Inside a sealed pod, a camera of up to 0.29 kg has to hang behind the pod's front cap, so that cap and camera come out together. Design its carrier. Datum: the optical axis, on the cap's rear face.

- Cap: two M3 threads, 30.5 mm either side of the axis and 17 mm below it.
- Camera: its foot is 30 mm below the axis, 40 mm wide, with four M3 threads at 15 mm either side, 21 and 61 mm behind the cap. The body lies between 8 and 86 mm behind it.
- A window clamp with its screws takes up the first 6 mm behind the cap: a disc of 56 mm round the axis, with ears that reach 25 mm either side and 29 mm below it.
- Free width: 36 mm either side. A wiper motor begins 35 mm below the axis.

The pod tilts from straight up to straight down, with shocks of 3 g. 200 are needed each year.

The camera needs a shelf below it and a fixing to the cap in front, so one bent sheet does the job: aluminium 5052-H32, 2 mm, laser cut with a single bend. The shelf's top lies 30 mm below the axis, and its underside stays 3 mm above the wiper motor. It runs 76 mm back, past the rear camera screws.

The window clamp is in the way of a full front flange. A notch 52 mm wide is therefore cut through the flange and the front of the shelf, to 8 mm behind the cap. It leaves two ears of 9.5 mm, one for each cap screw, and 0.7 mm of air beside the clamp.

The ears are the weak section. 0.29 × 3 × 9.81 = 8.5 N acts about 47 mm behind the cap, which gives 0.4 N·m. Over two ears of 9.5 x 2 mm, less their 3.4 mm holes, that is 49 MPa, far below this alloy's yield.

All six holes are 3.4 mm, for M3 with some play to align the camera. The sled is 71 mm wide.

The model, in OpenSCAD:

```openscad
// Camera sled. A shelf with two ears that are screwed to the front cap. z points forward along the optical axis and y up; the cap's rear face lies at z = -4

$fn = 96;
eps = 0.01;

CLEAR_3 = 3.4;

function grid(xs, ys) = [for (x = xs, y = ys) [x, y]];
function both(size, middle = 0) = [middle - size, middle + size];

POD_SPIGOT = 4;
SLED_SCREWS = grid(both(30.5), [-17]);
SLED_Z = -30;
SLED_T = 2;
SLED_HALF = 35.5;
CAMERA_SCREWS = grid(both(15), [-25, -65]);

t = SLED_T;
ear = 26;
rear = -80;
top = SLED_SCREWS[0][1] + 5;

function arc(centre, r, from, to, steps = $fn / 4) =
    [for (i = [0 : steps])
        let (a = from + (to - from) * i / steps)
        centre + r * [cos(a), sin(a)]];

// Drills down from the origin
module drill(d, depth) {
    translate([0, 0, -depth - eps])
        cylinder(d = d, h = depth + 2 * eps);
}

// The section of bent sheet, y across and z up; the inside radius is one thickness.
module folded() {
    bend = [SLED_Z + t, -POD_SPIGOT - 2 * t];
    polygon(concat(
        [[SLED_Z - t, rear]],
        arc(bend, 2 * t, 180, 90),
        [[top, -POD_SPIGOT], [top, -POD_SPIGOT - t]],
        arc(bend, t, 90, 180),
        [[SLED_Z, rear]]
    ));
}

module sled() {
    difference() {
        rotate([90, 0, 90])
            linear_extrude(2 * SLED_HALF, center = true)
                folded();

        // Gap between the ears
        translate([-ear, SLED_Z - t - eps, -POD_SPIGOT - 4 * t])
            cube([2 * ear, t - SLED_Z + eps, POD_SPIGOT + 4 * t]);

        for (p = SLED_SCREWS)
            translate([p[0], p[1], -POD_SPIGOT])
                drill(CLEAR_3, t);

        for (p = CAMERA_SCREWS)
            translate([p[0], SLED_Z, p[1]])
                rotate([-90, 0, 0])
                    drill(CLEAR_3, t);
    }
}

sled();
```
